Once a second a swinging lever returns under spring force and has to be caught at an adjustable point. An M4 x 20 hex screw, locked by a nut, catches it with its head. Design what carries that screw. Its axis is horizontal, 12 mm above an aluminium base 3 mm thick. The lever's edge comes to rest 13 mm ahead of the middle of the base's fixing holes, and the screw's head is 2.8 mm high. Those holes are two 4.5 mm clearance holes, 18 mm apart and square to the screw, for M4 x 12 screws from below. The lever rests on the stop with about 20 N. It works dry inside a housing, and 300 a year are wanted.

With only 20 N to hold, the screws decide the size. The block is milled from 6061 aluminium, 28 mm wide, 20 high and 10 long.

The stop screw runs in an M4 thread through the full 10 mm, 12 mm above the sole. Its head stands 5.2 mm clear of the block when it touches the lever, so it can be set either way. The screw's end passes through the far face by 4.8 mm, enough for a 3.2 mm lock nut.

Two M4 threads, 10.5 mm deep, rise from the sole 9 mm to either side. The base screws reach 9 mm into them, and they pass the stop screw's thread with 5 mm of metal between. The upper edges to left and right are chamfered by 4 mm.

The part in FreeCAD (millimetres):

```python
"""Stop block."""

from math import radians, tan

import FreeCAD as App
import Part
from FreeCAD import Vector

X, Z = Vector(1, 0, 0), Vector(0, 0, 1)
PITCH = {2.5: 0.45, 3: 0.5, 4: 0.7, 5: 0.8}
LEAD = 0.3  # lead-in on shafts and bores
FOOT_H = 8
BASE_T = 3.04
FLOOR = FOOT_H + BASE_T
FEED_Z = 23
GUIDE_L = 10
GUIDE_W = 28
GUIDE_H = 20
GUIDE_SCREWS = (-9, 9)


def hole(shape, origin, way, d, depth, lead=0, blind=False):
    """A hole from origin along way, with a lead-in at its mouth and the drill's point if it is blind."""
    shape = shape.cut(Part.makeCylinder(d / 2, depth, origin, way))
    if lead:
        shape = shape.cut(Part.makeCone(d / 2 + lead, d / 2, lead, origin, way))
    if blind:
        shape = shape.cut(Part.makeCone(d / 2, 0, d / 2 / tan(radians(59)), origin + way * depth, way))
    return shape


def tapped(shape, origin, way, size, depth):
    """A blind thread, drilled two pitches deeper."""
    shape = hole(shape, origin, way, size, depth)
    return hole(shape, origin, way, size - PITCH[size], depth + 2 * PITCH[size], blind=True)


d = 4

p = Part.makeBox(GUIDE_L, GUIDE_W, GUIDE_H, Vector(-GUIDE_L / 2, -GUIDE_W / 2, 0))
top_edges = [
    e for e in p.Edges
    if abs(e.CenterOfMass.x) < 1e-6 and abs(e.CenterOfMass.z - GUIDE_H) < 1e-6
]
p = p.makeChamfer(4, top_edges)
p = hole(p, Vector(GUIDE_L / 2, 0, FEED_Z - FLOOR), -X, d, GUIDE_L, LEAD)
for y in GUIDE_SCREWS:
    p = tapped(p, Vector(0, y, 0), Z, 4, 10.5)

result = p
Part.show(result)
```
